- The fixed core of a drone's outer-rotor motor: it holds the stator outside and the shaft's bearings inside.
- z = 0 is the mounting plate's top. Four M6 screws enter 10 mm from below at (±23, ±23). The tips of three M4 screws stand 1 mm above the plate at 59 mm radius, at 0°, 120° and 240°, where the plate reaches out to hold them.
- Stator: 100 mm bore, from z = 17 to 42, with a keyway for a 3 mm dowel at 45°, half way up.
- Bearings 17 × 35 × 10 mm, at z = 12 to 22 and 36 to 46. The upper one takes 590 N of lift. The lower one must slide, pressed up by a 60 N wave washer 1.7 mm high on a 2 mm spacer, and must not creep round.
- The rotor turns above z = 50, and outside 139 mm diameter from z = 15 up.
- Torque 40 N·m; tilting 50 N·m, or 2.1 kN on each bearing.
- Cooling air is drawn up through the motor.
- 1,200 a year.

Stator seat and bearing seats must run true to each other, so this is a turned part in 6061-T6, milled and drilled afterwards.

The lift ends at a 2.5 mm lip above the upper bearing: 650 N with the washer's push, over 275 mm², is 2.4 MPa. That bearing is pressed into a 34.975 mm seat, with a circlip below. The lower seat is 35.012 mm, so its ring slides; an O-ring groove stops it from creeping, and a second circlip groove carries the washer and its spacer.

Four spokes join the bearing tube to the rim and leave windows for the air. They are 10 mm thick up to z = 18, where they hold the M6 threads, and 5 mm above. The dowel hole runs into one of them. At 50 mm radius the torque puts 800 N on the dowel if the stator's bond gives way.

A 3 mm flange, 140 mm across, closes the space under the windings and has six slots. Three let air in; the other three, at 0°, 120° and 240°, lie mostly over the plate and clear the M4 screws' tips.

CAD program (CadQuery, mm):

```python
"""Stator hub."""

import math
import cadquery as cq

CORNERS = [(1, -1), (-1, -1), (-1, 1), (1, 1)]
CLAMP_H = 29
PLATE_T = 6
PLATE_TOP = CLAMP_H + PLATE_T
VENT_R = 59
MOTOR_SCREWS = [(x * 23, y * 23) for x, y in CORNERS]
BASE_D, BASE_T, SEAT_D, SEAT_STEP = 140, 3, 100, 103
STATOR_Z = 52
STATOR_H = 25
STATOR_TOP = STATOR_Z + STATOR_H
BEARING_D = 35
BEARING_W = 10
BEARING_Z = (47, 71)
FIXED_SEAT, SLIDING_SEAT = BEARING_D - 0.025, BEARING_D + 0.012  # P7, which grips until it is 60 K warmer, and H7
WAVE_H = 1.7
WAVE_SEAT_T = 2
WAVE_SEAT_Z = BEARING_Z[0] - WAVE_H - WAVE_SEAT_T
CLIP_TOPS, CLIP_GROOVE = (BEARING_Z[1], WAVE_SEAT_Z), 1.6
CREEP_Z = BEARING_Z[0] + BEARING_W / 2
CREEP_GROOVE_D = 37.5
CREEP_GROOVE_W = 2
STATOR_KEY_ANGLE = 45
STATOR_KEY_D = 3
STATOR_KEY_L = 8
STATOR_KEY_OUT = 1.5
SPOKE_T, SPOKE_WEB, SPOKE_FOOT = 10, 5, 18  # the spokes are thinner above the motor's threads
BEARING_TOP = BEARING_Z[1] + BEARING_W
TOWER_D = 42
LIP_D = 30
LIP_T = 2.5
CIRCLIP_D = 37
PITCH = {3: 0.5, 4: 0.7, 5: 0.8, 6: 1, 8: 1.25, 10: 1.5}


def tapped(d, depth):
    return (d, depth), (round(d - PITCH[d], 1), depth + 2 * PITCH[d])


HUB_H, MOTOR_THREAD = BEARING_TOP + LIP_T - PLATE_TOP, 12
HUB_GROOVES = [*((CIRCLIP_D, CLIP_GROOVE, top - PLATE_TOP) for top in CLIP_TOPS), (CREEP_GROOVE_D, CREEP_GROOVE_W, CREEP_Z + CREEP_GROOVE_W / 2 - PLATE_TOP)]  # diameter, width, top
STATOR_KEY_IN = STATOR_KEY_L - STATOR_KEY_OUT


def hub_profile():
    """The stator hub as turned; z = 0 on the mount plate."""
    seat, stator, top, fixed, sliding = SEAT_D / 2, STATOR_Z - PLATE_TOP, STATOR_TOP - PLATE_TOP, FIXED_SEAT / 2, SLIDING_SEAT / 2
    outside = [(BASE_D / 2 - 0.5, 0), (BASE_D / 2, 0.5), (BASE_D / 2, BASE_T), (SEAT_STEP / 2, BASE_T), (SEAT_STEP / 2, stator), (seat, stator), (seat, top - 0.5), (seat - 0.5, top), (TOWER_D / 2, top), (TOWER_D / 2, HUB_H)]
    step = CLIP_TOPS[0] - PLATE_TOP
    inside = [(LIP_D / 2, HUB_H), (LIP_D / 2, HUB_H - LIP_T), (fixed, HUB_H - LIP_T), (fixed, step), (sliding, step - CLIP_GROOVE), (sliding, 0.8), (sliding + 0.8, 0)]
    return outside + inside


def stator_window(spoke, start, end):
    """A pocket between two radii and two ribs, each spoke thick."""
    inner, outer = TOWER_D / 2 + 0.5, SEAT_D / 2 - 2.5
    a = math.radians(45) - math.asin(spoke / 2 / inner)
    b = math.radians(45) - math.asin(spoke / 2 / outer)
    return (
        cq.Workplane("XY", origin=(0, 0, start))
        .moveTo(inner * math.cos(a), -inner * math.sin(a))
        .threePointArc((inner, 0), (inner * math.cos(a), inner * math.sin(a)))
        .lineTo(outer * math.cos(b), outer * math.sin(b))
        .threePointArc((outer, 0), (outer * math.cos(b), -outer * math.sin(b)))
        .close()
        .extrude(end - start)
        .edges("|Z")
        .fillet(6.5)
    )


part = cq.Workplane("XZ").polyline(hub_profile()).close().revolve(360, (0, 0, 0), (0, 1, 0))

for d, width, top in HUB_GROOVES:
    part = part.cut(cq.Workplane("XY", origin=(0, 0, top)).circle(d / 2).extrude(-width))

foot_window = stator_window(SPOKE_T, 0, SPOKE_FOOT)
web_window = stator_window(SPOKE_WEB, SPOKE_FOOT, HUB_H)
for turn in range(0, 360, 90):
    part = part.cut(foot_window.rotate((0, 0, 0), (0, 0, 1), turn))
    part = part.cut(web_window.rotate((0, 0, 0), (0, 0, 1), turn))

stator_key = (
    cq.Workplane("YZ", origin=(SEAT_D / 2, 0, STATOR_Z + STATOR_H / 2 - PLATE_TOP))
    .circle(STATOR_KEY_D / 2)
    .extrude(-STATOR_KEY_IN)
    .rotate((0, 0, 0), (0, 0, 1), STATOR_KEY_ANGLE)
)
part = part.cut(stator_key)

vents = cq.Workplane("XY").polarArray(VENT_R + 1, 0, 360, 6).slot2D(34, 11, 90).extrude(BASE_T)
part = part.cut(vents)

for d, depth in tapped(6, MOTOR_THREAD):
    part = part.cut(cq.Workplane("XY").pushPoints(MOTOR_SCREWS).circle(d / 2).extrude(depth))

result = part
```
